A sample tray of 1 kg turns on a fixed vertical post. Needed is the turning body between post and tray, driven by a belt. Heights are from the cabinet's top, in mm.

- Two 6001 bearings (28 outside, 8 wide) sit at heights 19 to 27 and 32 to 40. Their outer rings turn with this part and go in from above.
- The post's foot is Ø26 up to height 15.
- Belt: 2 mm pitch GT2, 6 wide, centred at 18.5, 200 teeth, from a 20-tooth pinion 137.6 away. Ratio 5:1. Torque 0.6 N m, peak 1.2.
- A cap with a Ø27.95 spigot enters from above, down to height 40. It must be held there and keep one angle.
- A home flag is screwed underneath at height 14: two M3, 8 apart, 26 from the axis.
- The part passes up through a Ø52.5 opening in a cover whose underside is at height 29.
- Solvent vapour. 600 a year.

A ratio of 5:1 from 20 teeth means 100 teeth, a wheel of Ø63.2. At 600 a year I don't want to cut teeth or fasten a wheel to a hub, so the part is sawn from aluminium GT2 pulley stock. The teeth stay on the lowest 9 mm, and the rest is turned down to Ø49, which passes the opening. Anodising protects it from vapour.

Both bearings share one 27.98 mm bore, turned in one chucking, so they line up by themselves. The lower one rests on a lip 2.5 mm thick. Below that the bore opens to 30 mm and clears the post's foot by 2 mm.

The same bore takes the cap's spigot. Two radial M3 set screws at height 44 hold it, in a wall 10.5 mm thick, and a pressed 3 mm dowel 19 mm from the axis fixes its angle. At peak torque the belt pulls only 1.2 / 0.0318 = 38 N.

The model, in CadQuery:

```python
"""Hub barrel."""

import math
import cadquery as cq

PITCH = {2: 0.4, 3: 0.5, 4: 0.7, 5: 0.8}  # ISO metric coarse
DOWEL_SEAT = 2.97
BELT_PITCH = 2
BELT_LAND = 0.254
GROOVE_R, GROOVE_DEEP = 0.6, 0.76  # round, for the belt's R0.555 teeth
WHEEL_TEETH = 100
WHEEL_Z = (14, 23)
BARREL_D = 49
B6001 = (12, 28, 8, 17.1)
RING_PRESS = 0.02
HUB_BEARINGS = (19, 32)
HUB_BARREL_TOP = 48
HUB_SET_Z = 44
HUB_DRIVE_R, HUB_SET_ANGLES = 19, (-51, 69)
FLAG_R = 26
FLAG_PITCH = 8
HUB_FLAG_ANGLE = 90


def pitch_radius(teeth):
    return teeth * BELT_PITCH / (2 * math.pi)


HUB_DOWEL = (-HUB_DRIVE_R, 0)
FLAG_SPOTS = [(FLAG_R, -FLAG_PITCH / 2), (FLAG_R, FLAG_PITCH / 2)]


def pulley(teeth, bore, low, high):
    """A ring of GT2 pulley stock."""
    r = pitch_radius(teeth) - BELT_LAND
    return (
        cq.Workplane("XY", origin=(0, 0, low))
        .circle(r)
        .circle(bore / 2)
        .extrude(high - low)
        .polarArray(r - GROOVE_DEEP + GROOVE_R, 0, 360, teeth)
        .circle(GROOVE_R)
        .cutBlind(high - low)
    )


def turned(profile):
    """Revolves the corners (diameter, z) about z."""
    return (
        cq.Workplane("XZ")
        .polyline([(d / 2, z) for d, z in profile])
        .close()
        .revolve(360, (0, 0, 0), (0, 1, 0))
    )


def barrel(bore, seat_z, top, skirt, skirt_top, flag_angle):
    """A turning barrel with its belt wheel; both bearings go in from the top."""
    low, high = WHEEL_Z
    body = turned([
        (skirt, low), (BARREL_D, low), (BARREL_D, top - 0.5), (BARREL_D - 1, top),
        (bore + 1, top), (bore, top - 0.5), (bore, seat_z), (bore - 3, seat_z),
        (bore - 3, skirt_top), (skirt, skirt_top),
    ])
    body = pulley(WHEEL_TEETH, BARREL_D - 1, low, high).union(body)

    # Blind threads, with the tap drill going three pitches deeper
    size, depth = 3, 6
    for d, length in ((size, depth), (size - PITCH[size], depth + 3 * PITCH[size])):
        body = body.cut(
            cq.Workplane("XY", origin=(0, 0, low))
            .transformed(rotate=(0, 0, flag_angle))
            .pushPoints(FLAG_SPOTS)
            .circle(d / 2)
            .extrude(length)
        )
    return body


part = barrel(B6001[1] - RING_PRESS, HUB_BEARINGS[0], HUB_BARREL_TOP, 30, HUB_BEARINGS[0] - 2.5, HUB_FLAG_ANGLE)

for angle in HUB_SET_ANGLES:
    way = (math.cos(math.radians(angle)), math.sin(math.radians(angle)), 0)
    plane = cq.Plane(origin=(0, 0, HUB_SET_Z), xDir=(0, 0, 1), normal=way)
    part = part.cut(cq.Workplane(plane).circle(3 / 2).extrude(BARREL_D))

part = part.cut(
    cq.Workplane("XY", origin=(0, 0, HUB_BARREL_TOP))
    .pushPoints([HUB_DOWEL])
    .circle(DOWEL_SEAT / 2)
    .extrude(-6)
)

result = part
```
